- Carries batteries and electronics inside a glass sphere of 306 mm bore. One pattern must serve five spheres with different loads.
- Positions in mm from the tray's centre. At its lowest place, its underside is 80 mm below the sphere's centre.
- Rests on M4 fixings at (±51, ±88.3).
- Long battery packs, 204 x 68 mm, 1.3 kg: one at y = 0, or two at y = ±36. Their M4 screws are at x = ±109.
- Smaller packs at y = -61: M4 screws at x = ±37 or ±60.
- Circuit boards: M3 at x = ±41, y = 42 and 90.
- Leads rise to the sphere's ports past the +y edge. In one sphere two grommets for 12 mm holes are needed, at (±80, 78).
- Dry inside. A crane's snatch doubles the weight.
- 150 a year.

Five spheres with three kinds of load could mean three trays. Extra holes are easy to cut in sheet, so one tray has them all.

At its lowest place the glass is 261 mm wide inside. A 250 mm disc clears it by 5 mm all round and still reaches past the long packs' screws. On the port side I cut the disc straight at y = 102, which opens a gap for the leads.

The sheet is 4 mm 5052 aluminium. Two packs weigh 2.6 kg, 51 N in a snatch, so strength isn't the question; thread is. An M4 screw gets almost six turns in 4 mm, so packs and the boards' standoffs screw straight into the tray, with no nuts to hold in a glass bowl. The four mounting holes are plain, 4.5 mm. The outline is laser-cut, and the threads are tapped afterwards. The tray stays flat, with no bends.

CAD program (build123d, mm):

```python
"""Tray."""

import math
from build123d import *

LEAD_HOLE_D = 12
TRAY_D = 250
TRAY_THICK = 4
MOUNT_RADIUS = 102
TRAY_ANGLE = 60
TRAY_FLAT = 102
TRAY_LEAD_HOLE = (80, 78)
PACK_LUGS = 218
PACK_Y = 36
AA_LUGS = 74
C_LUGS = 120
ALKALINE_Y = -61
BOARD_HOLES = (41, 24)
BOARD_Y = 66
CLEAR = {1.6: 1.8, 2: 2.4, 3: 3.4, 4: 4.5, 5: 5.5, 6: 6.6, 8: 9, 10: 11}


def polar(radius, angle):
    return radius * math.cos(math.radians(angle)), radius * math.sin(math.radians(angle))


def quad(x, y):
    return [(x, y), (-x, y), (-x, -y), (x, -y)]


def across(span, y=0):
    return [(span / 2, y), (-span / 2, y)]


TRAY_MOUNTS = quad(*polar(MOUNT_RADIUS, TRAY_ANGLE))
LITHIUM_HOLES = [hole for y in (0, PACK_Y, -PACK_Y) for hole in across(PACK_LUGS, y)]
TRAY_PACK_HOLES = LITHIUM_HOLES + across(AA_LUGS, ALKALINE_Y) + across(C_LUGS, ALKALINE_Y)
TRAY_BOARD_HOLES, SHELF_BOARD_HOLES = ([(x, y + shift) for x, y in quad(*BOARD_HOLES)] for shift in (BOARD_Y, 0))

with BuildPart() as tray:
    with BuildSketch():
        Circle(TRAY_D / 2)
        with Locations((0, TRAY_FLAT)):  # leaves room for the leads to the ports
            Rectangle(TRAY_D, TRAY_D, align=(Align.CENTER, Align.MIN), mode=Mode.SUBTRACT)
        for d, points in ((LEAD_HOLE_D, across(2 * TRAY_LEAD_HOLE[0], TRAY_LEAD_HOLE[1])), (CLEAR[4], TRAY_MOUNTS), (4, TRAY_PACK_HOLES), (3, TRAY_BOARD_HOLES)):
            with Locations(points):
                Circle(d / 2, mode=Mode.SUBTRACT)
    extrude(amount=TRAY_THICK)

result = tray.part
```
